Cover the place where a Ø6 power lead enters the side of a motor, and take the pull on that lead. The datum is the motor's flat side, midway between two M2 threads 12.6 mm apart. The cores go in through a hole 1.8 mm behind that point, and the lead must leave forward, parallel to the side. A gearhead ahead of it stands 1 mm proud of the same flat. A crimped ring, Ø6.7 and 1.8 mm long, sits on the jacket, and adhesive seals the jacket into the cap. Under the cap lies a rubber gasket 1.1 mm thick that should be squeezed to 0.85 mm. The cap may stand up to 19 mm off the side. The cores carry 200 V, and the motor's skin can reach 95 °C in oily dust. We build 10,000 motors a year, with one cap on each.

Live cores and a hot motor call for a flame-retardant plastic, so I take a V-0 grade of PA6 with 30% glass, injection moulded with 1.2 mm walls and 1.5 degrees of draft. One slide forms the lead's nozzle.

The cap is 17.2 by 18.2 mm and 10.2 mm high. That puts the lead's middle 5.95 mm off the motor's side, so the jacket passes the gearhead with 2 mm to spare and the cores have height to bend down into the hole.

The nozzle's bore is 6 mm. The crimped ring can't pass it and bears on the inside of the wall, so a pull goes into the cap and not into the cores.

Two feet, 0.85 mm high, stand on the metal under the screws and set the gasket's squeeze. The screw heads sit in side notches on floors 2.1 mm thick, where a driver reaches them straight from above.

The part in CadQuery (millimetres):

```python
"""Power cap.

The origin lies midway between the screws, on the cap's rim, 0.85 off the motor's side; y runs forward and z away from the motor.
"""

import math

import cadquery as cq

CLEARANCE = {2: 2.2, 2.5: 2.7, 3: 3.4, 4: 4.5}
CAP_W, CAP_REAR, CAP_WALL, CAP_DRAFT, CAP_EDGE_R = 17.2, 5.6, 1.2, 1.5, 0.8
CAP_SCREW_X, CAP_NOTCH_W, CAP_BACK_SLOPE = 6.3, 4.6, 2.4
POWER_CAP_H = 10.2
POWER_CAP_FRONT = 12.6
POWER_CAP_FLOOR = 2.1
LEAD_D = 6
NOZZLE_L = 2.6
NOZZLE_TIP_D = 7.7
GASKET_SET = 0.85
FOOT_W = 3.8
POWER_NOZZLE = cq.Plane(origin=(0, POWER_CAP_FRONT, POWER_CAP_H / 2), xDir=(0, 0, 1), normal=(0, 1, 0))
POWER_CAP = (POWER_CAP_FRONT, POWER_CAP_H, POWER_CAP_FLOOR, POWER_NOZZLE, 9.4)


def cap_back(height, floor, inset=0):
    """What the rounded back takes off a cap, seen from the side."""
    rear = inset - CAP_REAR
    return (
        cq.Workplane("YZ")
        .moveTo(rear, floor)
        .sagittaArc((rear + CAP_BACK_SLOPE, height), 0.3)
        .lineTo(rear + CAP_BACK_SLOPE, height + 1)
        .lineTo(rear - 1, height + 1)
        .lineTo(rear - 1, floor)
        .close()
        .extrude(CAP_W, both=True)
    )


def screw_notches(z, width, height):
    """From each screw out through the side."""
    top_w = width + 2 * height * math.tan(math.radians(CAP_DRAFT))
    notch = (
        cq.Workplane("XY", origin=(CAP_SCREW_X + CAP_W / 2, 0, z))
        .slot2D(CAP_W + width, width)
        .workplane(offset=height)
        .slot2D(CAP_W + top_w, top_w)
        .loft(ruled=True)
    )
    return notch.union(notch.mirror("YZ"))


def cap_room(front, height, floor, *_):
    """The hollow under a cap, with the holes of its screws."""
    boss_r = CAP_NOTCH_W / 2 + CAP_WALL
    side, neck = CAP_W / 2 - CAP_WALL, CAP_SCREW_X - boss_r
    room = (
        cq.Workplane("XY")
        .moveTo(-neck, CAP_WALL - CAP_REAR)
        .lineTo(neck, CAP_WALL - CAP_REAR)
        .lineTo(neck, 0)
        .tangentArcPoint((CAP_SCREW_X, boss_r), relative=False)
        .lineTo(side, boss_r)
        .lineTo(side, front - CAP_WALL)
        .lineTo(-side, front - CAP_WALL)
        .lineTo(-side, boss_r)
        .lineTo(-CAP_SCREW_X, boss_r)
        .tangentArcPoint((-neck, 0), relative=False)
        .close()
        .extrude(height - CAP_WALL, taper=CAP_DRAFT)
        .cut(cap_back(height, floor, CAP_WALL))
    )
    screw_holes = (
        cq.Workplane("XY", origin=(0, 0, -GASKET_SET))
        .pushPoints([(-CAP_SCREW_X, 0), (CAP_SCREW_X, 0)])
        .circle(CLEARANCE[2] / 2)
        .extrude(GASKET_SET + floor)
    )
    return room.union(screw_holes)


def cap_skin(front, height, floor, nozzle, root_d):
    """A cap's outside, solid."""
    skin = (
        cq.Workplane("XY")
        .polyline([(-CAP_W / 2, -CAP_REAR), (CAP_W / 2, -CAP_REAR), (CAP_W / 2, front), (-CAP_W / 2, front)])
        .close()
        .extrude(height, taper=CAP_DRAFT)
        .edges()
        .filter(lambda edge: edge.Center().z > 1 and edge.Center().y > CAP_WALL - CAP_REAR)
        .fillet(CAP_EDGE_R)
        .cut(cap_back(height, floor))
        .cut(screw_notches(floor, CAP_NOTCH_W, height))
    )
    # the screws clamp through these feet, not through the gasket
    foot_x = CAP_SCREW_X + CAP_W / 2
    feet = (
        cq.Workplane("XY")
        .pushPoints([(-foot_x, 0), (foot_x, 0)])
        .slot2D(CAP_W + FOOT_W, FOOT_W)
        .extrude(-GASKET_SET)
        .intersect(cq.Workplane("XY").rect(CAP_W, CAP_W).extrude(-GASKET_SET))
    )
    spout = cq.Solid.makeCone(
        root_d / 2,
        NOZZLE_TIP_D / 2,
        NOZZLE_L + CAP_EDGE_R,
        pnt=nozzle.toWorldCoords((0, 0, -CAP_EDGE_R)),
        dir=nozzle.zDir,
    )
    return skin.union(feet).union(cq.Workplane(obj=spout))


def lead_bore(nozzle):
    bore = cq.Solid.makeCone(
        LEAD_D / 2,
        LEAD_D / 2 + 0.05,
        NOZZLE_L + CAP_WALL + 1,
        pnt=nozzle.toWorldCoords((0, 0, -CAP_WALL - 1)),
        dir=nozzle.zDir,
    )
    return cq.Workplane(obj=bore)


sizes = POWER_CAP

result = cap_skin(*sizes).cut(cap_room(*sizes)).cut(lead_bore(sizes[3]))
```
